- Lifts a 57 g quadcopter together with three others; this one turns anticlockwise, seen from above.
- Drive: a small brushed motor with a plain round shaft, 1.0 mm across. The shaft stands 4.0 mm above the top of the motor's sleeve, which is 9.1 mm across with a 4.2 mm hole.
- Duty: 14 g of lift in hover at about 16,500 rpm, and 27 g at about 22,500 rpm.
- Torque available: 1.0 mN m continuous, 2.0 mN m for short bursts.
- Room: the next rotor axes are 85 mm away, and the tip may reach 37 mm from its own axis.
- It will hit walls and furniture, and users replace it by hand without tools.
- 400,000 a year.

Torque speaks against filling the room, because for a given lift it grows with diameter. I choose 60 mm, which I estimate at 0.8 mN m in hover, inside the motor's 1.0. At 74 mm it would be 0.8 x 74/60 = 0.99, with nothing in hand.

PP survives knocks by bending and moulds cheaply in a two-part tool. The two blades are widest, 8.4 mm seen from above, from 12 to 16 mm radius. Their pitch falls from 26 degrees near the hub to 9 at the tip, since the tip moves faster. Edges are 0.5 mm thick, which still fills.

At 22,500 rpm a blade of 0.13 g with its centre at 15.5 mm pulls with 11 N. Over about 3 mm² at the hub that is under 4 MPa, little for PP.

The hub is 3.6 mm across and 6 high. Its blind bore is 4 mm deep, so the shaft's end sets the height. Three flats, each 0.04 mm tight, grip the round shaft, and a cone at the mouth leads it in.

The model, in build123d:

```python
"""Propeller A."""

import math
from functools import cache
from build123d import *

WALL = 1.0
DRAFT = 0.6  # degrees
SHAFT_D, SHAFT_OUT = 1.0, 5
HUB_D, HUB_H = 3.6, 6
HUB_BORE_D, HUB_TIGHT, HUB_BORE_L = 1.06, 0.08, SHAFT_OUT - WALL  # three flats grip the shaft, which seats on the floor
BLADE_Z, BLADE_CAMBER, BLADE_EDGE = 3.2, 0.04, 0.5
BLADE = [  # radius, leading edge, trailing edge, pitch angle, thickness
    (0.8, 1.3, 1.3, 24, 1.3), (4, 2.1, 2.0, 26, 1.1), (8, 3.7, 3.3, 25, 1.0), (12, 4.4, 4.0, 21, 0.95), (16, 4.3, 4.1, 17, 0.9),
    (20, 4.0, 3.9, 14, 0.9), (24, 3.5, 3.5, 12, 0.85), (27, 2.9, 2.9, 10, 0.8), (29, 2.3, 2.3, 9, 0.8), (30, 1.3, 1.3, 9, 0.8)]
CUT = Mode.SUBTRACT


def slope(height, draft=DRAFT):
    return abs(height) * math.tan(math.radians(draft))


class Post(BasePartObject):
    """A round along Z: diameter d at its tip, wider at its root by the draft."""

    def __init__(self, d, root, tip, draft=DRAFT, mode=Mode.ADD):
        plane = Plane((0, 0, tip), x_dir=(1, 0, 0), z_dir=(0, 0, root - tip))
        height = abs(root - tip)
        solid = Solid.make_cone(d / 2, d / 2 + slope(height, draft), height, plane) if draft else Solid.make_cylinder(d / 2, height, plane)
        super().__init__(solid, mode=mode)


def crush_bore(d, shaft_d, tight):
    """A round of diameter d with three flats that lie tight on a shaft, one of them toward -X."""
    with BuildSketch() as bore:
        Circle(d / 2)
        RegularPolygon((shaft_d - tight) / 2, 3, major_radius=False, mode=Mode.INTERSECT)
    return bore.sketch


def blade_line(row):
    """Trailing edge, crown and leading edge of the blade's middle line at one radius, as (y, z)."""
    _, lead, trail, pitch, _ = row
    rise = math.tan(math.radians(pitch))
    camber = BLADE_CAMBER * (lead + trail)
    return [(-trail, BLADE_Z - trail * rise - camber / 2), (0, BLADE_Z + camber / 2), (lead, BLADE_Z + lead * rise - camber / 2)]


@cache
def make_propeller_a():
    """Turns anticlockwise, seen from above."""
    with BuildPart() as prop:
        for row in BLADE:
            thick = (BLADE_EDGE, row[4], BLADE_EDGE)
            upper, lower = ([(y, z + way * t / 2) for (y, z), t in zip(blade_line(row), thick)] for way in (1, -1))
            with BuildSketch(Plane.YZ.offset(row[0])):
                with BuildLine():
                    ThreePointArc(*upper)
                    Line(upper[2], lower[2])
                    ThreePointArc(*lower[::-1])
                    Line(lower[0], upper[0])
                make_face()
        blade = loft()
        add(blade, rotation=(0, 0, 180))
        with BuildSketch(Plane.XZ):
            with BuildLine():
                side = Polyline((0.6, HUB_H), (0, HUB_H), (0, 0), (HUB_D / 2 - 0.25, 0), (HUB_D / 2, BLADE_Z - 1.4), (HUB_D / 2, BLADE_Z + 1.4))
                RadiusArc(side @ 1, side @ 0, -1.6)
            make_face()
        revolve(axis=Axis.Z)
        extrude(crush_bore(HUB_BORE_D, SHAFT_D, HUB_TIGHT), amount=HUB_BORE_L, mode=CUT)
        Post(0.8, 0, 0.5, draft=33, mode=CUT)
    return prop.part


result = make_propeller_a()
```
